Each end of our shop robot has a camera that watches the floor, and ceiling lights dazzle it. Design a shade that fits both ends; we need 200 a year.

Heights are from the floor, depths from the robot's middle. The end cover is convex, with a 2,600 mm radius across its width, and leans inward by 3° as it rises. Its outer face is 259 mm out at 583 mm height. The camera looks 40° downward through an opening 15 mm off the centre line, whose top is at 569.5 mm in front and 567.5 mm at the rear. The lens front is 255.5 mm out, at 561 and 559 mm height.

Block light that falls more steeply than 55° above the horizontal. The cover ends at 616 mm. Stay within 285 mm of the middle, so that the bumper touches first. Shoppers will brush against the shade, and it should match the painted cover.

The shade has to reach out over the lens and lie close to a surface that curves one way and leans the other. Sintered PA12 takes that back face straight from the cover's shape, with no tool for 200 pieces, and can be painted to match.

It is a bar 224 mm wide and 22 mm high, centred at 583 mm. That puts its lower edge at about 572 mm, just above both openings. It stands 8 mm proud in the middle. The front is flat while the cover curves away, so the ends stand about 10 mm proud. The outer face comes to about 267 mm from the robot's middle, well behind the bumper.

From the lens, the lower front edge cuts off light above about 47° in front and 51° at the rear, where the lens sits 2 mm lower. The front edges are rounded by 2 mm for passing hands. The whole back is a bonding face, so no screw shows.

The part in CadQuery (millimetres):

```python
"""Brow. Shades a floor camera from the store's lights."""

from math import cos, radians, sin, tan
import cadquery as cq

HALF_L, CROWN_R = 276, 2600
BODY_Z, BODY_TOP, BODY_END_LEAN = 254, 616, 3
BROW_W, BROW_H, BROW_Z, BROW_PROUD = 224, 22, 583, 8
OUT = (1, 0, 0)


def on_end(z):
    """A place on the middle of the front end face, with its Z outward."""
    tip = radians(BODY_END_LEAN)
    y = HALF_L - (z - BODY_Z) * tan(tip)
    return cq.Plane(origin=(0, -y, z), xDir=OUT, normal=(0, -cos(tip), sin(tip)))


def body_skin():
    """The crowned front end of the body, leaning in."""
    tip = radians(BODY_END_LEAN)
    seam = cq.Plane(origin=(0, -HALF_L, BODY_Z), xDir=OUT, normal=(0, sin(tip), cos(tip)))
    return cq.Workplane(seam).center(0, CROWN_R).circle(CROWN_R).extrude(BODY_TOP - BODY_Z)


result = (
    cq.Workplane(on_end(BROW_Z))
    .workplane(offset=-BROW_PROUD)
    .placeSketch(cq.Sketch().rect(BROW_W, BROW_H).vertices().fillet(3))
    .extrude(2 * BROW_PROUD)
    .faces("<Y")
    .edges()
    .fillet(2)
    .cut(body_skin())
)
```
